Tubing and a thin lead run to a probe that moves about over a robot's deck. This part holds them up from behind, and is put away when the robot is moved.

- It stands in an upright hole, 5.2 mm across and 26 mm long, centred 279 mm above the bench.
- At that height a thumb screw with a 2.5 mm point comes in from straight behind. It must fix height and direction both in work and when stowed.
- In work, the tubing's last tie should be within 15 mm of a point 410 mm away horizontally, 31° to the left of straight ahead, and at least 540 mm above the bench. Left is always as seen by someone who faces the robot's front.
- Stowed, it lies along the back of the housing, below 343 mm and clear of the bench. A block begins 416 mm to the left of the hole's axis.
- The tubing may pull with 1 N.
- 60 are needed each year.

One bent wire does this without joints. I use 5 mm spring stainless and a wire bender, with three straight runs and two 12 mm bends.

The stowed height sets the upright. At 325 mm, with its foot 7 mm off the bench, the rod tops out near 335 mm. Drawn up for work, the same upright puts the boom about 591 mm above the bench. The boom is 400 mm long: 10 mm short of the ideal point, but clear of the neighbouring block when stowed. Its end turns down 32 mm to lead the tubing towards the probe.

Two 2.6 mm cross holes set the positions. The one 13 mm from the foot is turned 31° from the boom's plane, for work. The one at 272 mm is square to that plane, for stowing.

The boom's weight and a 1 N pull put about 550 N mm into the upright. At the lower cross hole, half of that acts on about a quarter of the full 12.3 mm³: 275/3.1 = 89 MPa, which is low for this steel. The boom will dip visibly under such a pull, which does no harm.

CAD program (CadQuery, mm):

```python
"""Support rod. Stowed behind the housing. For work it is drawn up and swung over the deck. The thumb screw's point enters a cross hole in either place.
Drawn as stowed: Z = 0 is the rod's foot, 7 above the bench; the boom runs left, along -X, and +Y points to the back"""

import cadquery as cq

SUPPORT_Z = 279
SUPPORT_H = 26
MAST_D, MAST_H, MAST_R, MAST_PARK_Z = 5, 325, 12, 7  # the rod that holds the probe's tube and lead up
BOOM_L, BOOM_DROP, BOOM_SWING, MAST_HOLE = 400, 32, 31, 2.6  # in work it is swung so far from straight ahead, to the middle of the field
MAST_HOLES = [(SUPPORT_H / 2, BOOM_SWING), (SUPPORT_Z - MAST_PARK_Z, 90)]  # height and turn, for work and stowed

path = (
    cq.Workplane("XZ")
    .moveTo(0, 0)
    .lineTo(0, MAST_H - MAST_R)
    .tangentArcPoint((-MAST_R, MAST_H), relative=False)
    .lineTo(-BOOM_L + MAST_R, MAST_H)
    .tangentArcPoint((-BOOM_L, MAST_H - MAST_R), relative=False)
    .lineTo(-BOOM_L, MAST_H - BOOM_DROP)
)
mast = cq.Workplane("XY").circle(MAST_D / 2).sweep(path)

for z, turn in MAST_HOLES:
    hole = cq.Workplane("YZ").circle(MAST_HOLE / 2).extrude(MAST_D, both=True)
    mast = mast.cut(hole.rotate((0, 0, 0), (0, 0, 1), turn).translate((0, 0, z)))

result = mast
```
